A magnetic crawler wheel consists of a ring magnet between two steel discs. The discs' rims carry the magnetism into the pipe. The magnet is brittle and needs cover where it lies open between them.

- Magnet: 56 mm outside diameter, 24 mm thick.
- Discs: 70 mm diameter, 24 mm apart, on the same axis.
- Only the discs may touch the steel.
- The cover must not lead magnetism from disc to disc.
- It meets knocks from weld spatter, rust flakes that cling to the wheel, and water.
- It turns with the wheel and carries no drive load.
- Make 600 a year.

A steel band would short-circuit the magnet, so the material has to be non-magnetic. A polymer would do that too, but 6061-T6 stands knocks from spatter better and weighs little.

The form is a plain ring, 23.8 mm long, that all but fills the gap between the discs. Its bore is 56.2 mm: the 0.2 mm lets it slip over the magnet and leaves room for a film of adhesive, so the brittle ring is never squeezed.

Lengthwise the band needs play too. At the magnet's own 24 mm, with ±0.1 mm on each, it could come out up to 0.2 mm the longer, and the outer disc would land on it and stand off the magnet. Its length is therefore 23.8 ±0.1 mm, which is never more than a magnet of 24 ±0.1 mm; adhesive fills the slit that is left, 0.4 mm at most.

The outside is 68 mm. That keeps the band 1 mm below the discs' rims, and they alone touch the pipe. It also leaves a groove only 1 mm deep, in which rust flakes are easy to wipe away. The wall is 5.9 mm.

It is turned from tube, which saves boring out a solid bar. Small chamfers ease it into place, and anodising guards it against water.

The part in CadQuery (millimetres):

```python
"""Guard band."""

import cadquery as cq

LEAD_IN = 0.3
MAGNET_T = 24
MAGNET_D = 56
BAND_D = 68

bore = MAGNET_D + 0.2
outside = BAND_D
length = MAGNET_T - 0.2  # within 0.1 either way, so that the outer disc lands on the magnet and never on the band
edge = LEAD_IN

result = (
    cq.Workplane("XY")
    .circle(outside / 2)
    .circle(bore / 2)
    .extrude(length)
    .faces("<Z or >Z")
    .edges()
    .chamfer(edge)
)
```
